Design the moving half of a drone's right ankle, which turns the lower limb. x runs from the joint's axis along the lower limb, and z outward from the drone's middle.

1. It is fixed on a 3 mm steel pin. The inner ring of a 9 mm bearing meets it at z 49.4.
2. The lower limb is a 4 mm square rod at z 53, starting at x 12.
3. A T2.5 belt, 6 mm wide, drives it one to one from an 18-tooth pulley, between z 66.5 and 73.3. A separate flange, 17 mm across, closes the outer end and keeps the belt on.
4. A torsion spring lies round it, the middle of its wire from z 53.2 to about 62: 1.6 mm wire, five turns, 18 mm inside when free. It winds by 150 degrees, and its leg runs along x, 9.8 mm to the back.
5. With the leg straight, it meets a rubber block at x 3, 12 to 18 mm to the back. Fully folded, a fixed stop meets it 3.8 mm to the front of the rod's line.
6. Torque: 1.2 N m at peak.
7. Two a year.

Torque enters at the belt and leaves through the rod, so pulley, drum and socket are one piece of sintered PA12.

The rod sits 14 mm deep in a socket 7.6 mm wide. This gives walls of about 1.5 mm, and puts its front side where the fixed stop expects it.

Wound by 150 degrees, the spring shrinks to about 16.5 mm inside, so the drum is 15.4 mm across. Five flutes under the coil lighten it. The core that they leave has a radius of 3.8 mm, and alone would bear the peak torque with 14 MPa of shear.

A wing to the back ends in a flat face at x 3, 7 mm wide, which spans the rubber block's width. Between wing and rod a slot grips the spring's leg.

Round the pin the inner face is relieved by 0.4 mm, so only the bearing's inner ring is touched. The disc is hollowed to 1.1 mm, except on the side of rod and stop.

CAD program (CadQuery, mm):

```python
"""Right ankle hub."""

import math
import cadquery as cq

LEFT, RIGHT = SIDES = (-1, 1)
PRESS = 0.03  # a reamed bore in nylon is so much under the pin or bearing that is pressed into it
PUSH_PLAY = 0.3
HOLLOW_WALL = 1.1  # round the hollows that lighten a sintered piece
LEAD_IN = 0.3
TUBE = 6
CLAMP_WALL = 1.8
CLAMP_HALF = TUBE / 2 + CLAMP_WALL
PIVOT_BEARING = (3, 9, 2.5)  # MR93
PLATE_TOP = {"hip": 28.4, "ankle": 30.3}
GEARBOX_PITCH = 31.4
HIP_Z = CLAMP_HALF
ANKLE_DRIVE_Z = HIP_Z + GEARBOX_PITCH
PULLEY_Z = ANKLE_DRIVE_Z + PLATE_TOP["ankle"]
LIMB = 120
ROD = 4
LOWER_ROD_Z, LOWER_ROD_X = 53, (12, 121)
HUB_Z, HUB_HALF, HUB_STOP, HUB_WING_TOP = (49.4, 52), 3.8, 3, 54.6
STOP_Y = (11.3, 18.3)
PIVOT_PIN = 3
PIVOT_SHOULDER = 4.6
BELT_PITCH = 2.5
PULLEY_TEETH = 18
BELT_LAND = 0.26
PULLEY_R = PULLEY_TEETH * BELT_PITCH / (2 * math.pi)
PULLEY_W = 6.8
PULLEY_TOP = PULLEY_Z + PULLEY_W
ANKLE_SPRING = dict(wire=1.6, radius=9.8, pitch=1.7, turns=5, leg=18, hub_leg=13)
SOLE_Z = (-9.5, -4.9)
PAD_T = 1
SHANK_END, SHANK_ANGLE = (23.5, -2.5), 45
LEFT_LIMB_SLOPE = 38
TOE_BEND = {LEFT: 0, RIGHT: 25}
TOE_HEIGHT = PAD_T - SOLE_Z[0]


def sin(degrees):
    return math.sin(math.radians(degrees))


def cos(degrees):
    return math.cos(math.radians(degrees))


def about(middle, size):
    return middle - size / 2, middle + size / 2


def level(z):
    """A horizontal workplane at a height."""
    return cq.Workplane("XY", origin=(0, 0, z))


def block(x, y, z):
    """A box between two limits on each axis."""
    return (
        cq.Workplane("XY")
        .box(x[1] - x[0], y[1] - y[0], z[1] - z[0], centered=False)
        .translate((x[0], y[0], z[0]))
    )


def disc(d, z):
    """A cylinder on the z axis between two heights."""
    return level(z[0]).circle(d / 2).extrude(z[1] - z[0])


def square_socket(size, floor, mouth, y, z, play=PUSH_PLAY):
    """The socket of a square rod that lies along x, with a lead-in."""
    rim = size + play + 2 * LEAD_IN
    funnel = (
        cq.Workplane(cq.Plane((mouth, y, z), (0, 1, 0), (-1, 0, 0)))
        .rect(rim, rim)
        .extrude(LEAD_IN, taper=45)
    )
    return block((floor, mouth), about(y, size + play), about(z, size + play)).union(funnel)


def pulley(fold):
    outside = PULLEY_R - BELT_LAND - 0.02
    groove = (
        cq.Workplane("XY")
        .polyline([(0.2, -0.95), (0.2, 0.95), (-0.85, 0.52), (-0.85, -0.52)])
        .close()
        .extrude(PULLEY_W)
        .val()
    )
    grooves = (  # T2.5 grooves
        level(PULLEY_Z)
        .polarArray(outside, fold, 360, PULLEY_TEETH)
        .eachpoint(lambda loc: groove.moved(loc), True)
    )
    return disc(2 * outside, (PULLEY_Z, PULLEY_TOP)).cut(grooves)


HUB_R = 10.8
ARBOR_D = 15.4
FLUTE_D = 6.2


def ankle_hub(fold):
    """The lower rod's socket, the spring's arbor and slot, and the driven pulley, whose teeth are clocked to the belt."""
    mouth, jaw = 26, 3.8
    spring_r, wire = ANKLE_SPRING["radius"], ANKLE_SPRING["wire"]
    wing = [(13, spring_r + jaw), (HUB_STOP + 2.5, STOP_Y[1]), (HUB_STOP, STOP_Y[1])]

    arm = (
        level(HUB_Z[0])
        .polyline([(HUB_STOP, -HUB_HALF), (mouth, -HUB_HALF), (mouth, HUB_HALF), *wing])
        .close()
        .extrude(HUB_Z[1] - HUB_Z[0])
    )
    stop = (  # meets the buffer with its whole face
        level(HUB_Z[1])
        .polyline([(HUB_STOP, STOP_Y[0]), (13, STOP_Y[0]), *wing])
        .close()
        .extrude(HUB_WING_TOP - HUB_Z[1])
    )
    flutes = (  # flutes under the spring lighten it
        level(HUB_Z[1])
        .polarArray(ARBOR_D / 2 - 0.8, 0, 360, 5)
        .circle(FLUTE_D / 2)
        .extrude(PULLEY_Z - HOLLOW_WALL - HUB_Z[1])
    )
    relief = (  # relief: only the bearing's inner ring is touched
        level(HUB_Z[0])
        .circle(PIVOT_BEARING[1] / 2 + 0.5)
        .circle(PIVOT_SHOULDER / 2)
        .extrude(0.4)
    )
    hollow = (  # the disc is hollow, except on the side of rod and stop
        level(HUB_Z[0])
        .circle(HUB_R - HOLLOW_WALL)
        .circle(PIVOT_BEARING[1] / 2 + 0.5)
        .extrude(HUB_Z[1] - HOLLOW_WALL - HUB_Z[0])
        .cut(block((HUB_STOP, HUB_R), (-HUB_HALF, HUB_R), HUB_Z))
    )
    lead_in = cq.Solid.makeCone(
        PIVOT_PIN / 2 - LEAD_IN,
        PIVOT_PIN / 2 + LEAD_IN,
        2 * LEAD_IN,
        pnt=cq.Vector(0, 0, PULLEY_TOP - 2 * LEAD_IN),
    )

    return (
        disc(2 * HUB_R, HUB_Z)
        .union(arm)
        .union(stop)
        .union(block((HUB_R, mouth), about(0, 2 * HUB_HALF), (HUB_Z[0], 2 * LOWER_ROD_Z - HUB_Z[0])))
        .cut(square_socket(ROD, LOWER_ROD_X[0], mouth, 0, LOWER_ROD_Z))
        .union(block((9, 13), about(spring_r, 2 * jaw), (HUB_Z[0], HUB_WING_TOP)))
        .cut(block((9, 13), about(spring_r, wire + 0.04), (HUB_Z[1], HUB_WING_TOP)))
        .union(disc(ARBOR_D, (HUB_Z[0], PULLEY_Z)))
        .cut(flutes)
        .union(pulley(fold))
        .cut(relief)
        .cut(hollow)
        .cut(disc(PIVOT_PIN - PRESS, (HUB_Z[0], PULLEY_TOP)))
        .cut(cq.Workplane(obj=lead_in))
    )


TOE_TO_ANKLE = (SHANK_END[0] + LIMB * cos(SHANK_ANGLE), SHANK_END[1] + LIMB * sin(SHANK_ANGLE))
HIP_HEIGHT = TOE_HEIGHT + TOE_TO_ANKLE[1] + LIMB * sin(LEFT_LIMB_SLOPE)
ANKLE_RISE = {side: TOE_TO_ANKLE[0] * sin(TOE_BEND[side]) + TOE_TO_ANKLE[1] * cos(TOE_BEND[side]) for side in SIDES}
LIMB_SLOPE = {side: math.degrees(math.asin((HIP_HEIGHT - TOE_HEIGHT - ANKLE_RISE[side]) / LIMB)) for side in SIDES}
FOLD = {side: 180 - SHANK_ANGLE - TOE_BEND[side] - LIMB_SLOPE[side] for side in SIDES}
part = ankle_hub(FOLD[RIGHT])

result = part.mirror("XZ")
```
